- Stands an antenna mast on the thin laminate deck of a small aircraft.
- Below: a 2 mm deck with four holes for M2.5 screws on a 23 mm square, centred on the mast. The foot must lie flat on it.
- Above: a turned socket, 15 mm across its base, with an M3 thread up its axis. The whole base needs support.
- Worst load: a 5 N sideways knock at the antenna, about 165 mm up, from any direction: roughly 0.82 N·m at the foot.
- Outdoor use in dry weather.
- 300 a year, without special tooling. Every gram counts.

The knock has to spread from one central screw to four deck screws. A flat cross does that with little metal: two arms 9 mm wide along the square's diagonals, laser-cut from 2.66 mm aluminium 5052-H32.

Bare crossing arms would meet only 6.4 mm from the centre and leave the socket's 7.5 mm radius overhanging. Fillets of 5 mm move the corners out to 8.4 mm, so the whole base is carried.

A knock along one diagonal pulls on a single screw: 820 / 32.5 = 25 N. It bends an arm over 8.8 mm, and 25 × 8.8 / (9 × 2.66² / 6) = 21 MPa, an easy stress for this alloy.

The M3 screw for the socket comes from below. Its head is countersunk, so the foot lies flat on the deck, and the sheet's thickness leaves 0.9 mm of straight hole above the cone. The four outer holes are 2.7 mm.

The part in build123d (millimetres):

```python
"""Mast foot."""

import math
from build123d import *

CLEAR = {2: 2.2, 2.5: 2.7, 3: 3.2}
SINK = {2: 4.5, 2.5: 5.6, 3: 6.7}  # ISO 10642 heads
MAST_SCREWS = 23
MAST_FOOT_T, MAST_FOOT_R, MAST_EYE_R = 2.66, 9, 4.5
DOWN = (Align.CENTER, Align.CENTER, Align.MAX)


def slot(start, end, width):
    with BuildSketch() as sketch:
        SlotCenterPoint(((start[0] + end[0]) / 2, (start[1] + end[1]) / 2), end, width)
    return sketch.sketch


def sunk_hole(size, depth):
    """A clearance hole for a countersunk screw, down from the current locations."""
    Cylinder(CLEAR[size] / 2, depth, align=DOWN, mode=Mode.SUBTRACT)
    Cone(1, SINK[size] / 2, SINK[size] / 2 - 1, align=DOWN, mode=Mode.SUBTRACT)


with BuildPart() as foot:
    with BuildSketch():
        for side in (1, -1):
            add(slot((-MAST_SCREWS / 2, -side * MAST_SCREWS / 2), (MAST_SCREWS / 2, side * MAST_SCREWS / 2), 2 * MAST_EYE_R))
        fillet(vertices().filter_by(lambda v: math.hypot(v.X, v.Y) < MAST_FOOT_R), 5)
    extrude(amount=MAST_FOOT_T)
    with GridLocations(MAST_SCREWS, MAST_SCREWS, 2, 2):
        Hole(CLEAR[2.5] / 2)
    with Locations(Rot(180, 0, 0)):
        sunk_hole(3, MAST_FOOT_T)

result = foot.part
```
